A proximity switch must notice when a sliding rod nears its lower end stop. The rod carries a steel collar, 45 mm in diameter and 16 mm high, which comes to rest 10 mm above an aluminium plate, on a bearing flange of 74 mm diameter round the same axis. This part stands on the plate and holds the switch, which points level at the rod's axis. The switch has a thread M12 × 1 that reaches 24 mm ahead of its 17 mm hexagon. It senses metal within 4 mm and should stand 2 mm off the collar. Only vibration loads it, in a dusty field machine. Two are required each year.

The switch weighs next to nothing, so position and stiffness decide. A small upright plate of 6061-T6 can be welded straight to the aluminium plate below.

The switch's axis is 24 mm up. The descending collar covers it when it is still 14 mm above its rest, and at rest the collar reaches up to 26 mm, so the signal stays on.

The plate is 9.53 mm thick, which gives the M12 × 1 thread more than nine turns and keeps the switch square. With the hexagon tight against its back, the front face stands 39 mm from the rod's axis, 2 mm clear of the 37 mm flange radius. That leaves no room for a weld bead in front, so the post is welded along its back and its two ends only.

It is 36 mm wide and 44 mm high, so at least 12 mm of metal surround the hole. The outline is laser-cut, and the hole is drilled and tapped.

CAD program (build123d, mm):

```python
"""Switch post, drawn lying down: y runs up from its foot on the plate, and its back, where the hexagon bears, lies on z = 0."""

from build123d import *

T10 = 9.53
SWITCH_POST = (36, 44, 24)
UP = (0, 0, 1)
CUT = Mode.SUBTRACT


def span(size, middle=0):
    return middle - size / 2, middle + size / 2


def spots(diameter, points):
    """Round holes in the sketch being drawn."""
    with Locations(*points):
        Circle(diameter / 2, mode=CUT)


def oblong(x, y):
    return [(x[0], y[0]), (x[1], y[0]), (x[1], y[1]), (x[0], y[1])]


points = oblong(span(SWITCH_POST[0]), (0, SWITCH_POST[1]))
thickness = T10
round_by = 0
holes = [(12, [(0, SWITCH_POST[2])])]

with BuildPart() as plate:
    with BuildSketch() as outline:
        Polygon(*points, align=None)
        if round_by:
            fillet(outline.vertices(), round_by)
        for diameter, where in holes:
            spots(diameter, where)
    extrude(amount=thickness, dir=UP)

result = plate.part
```
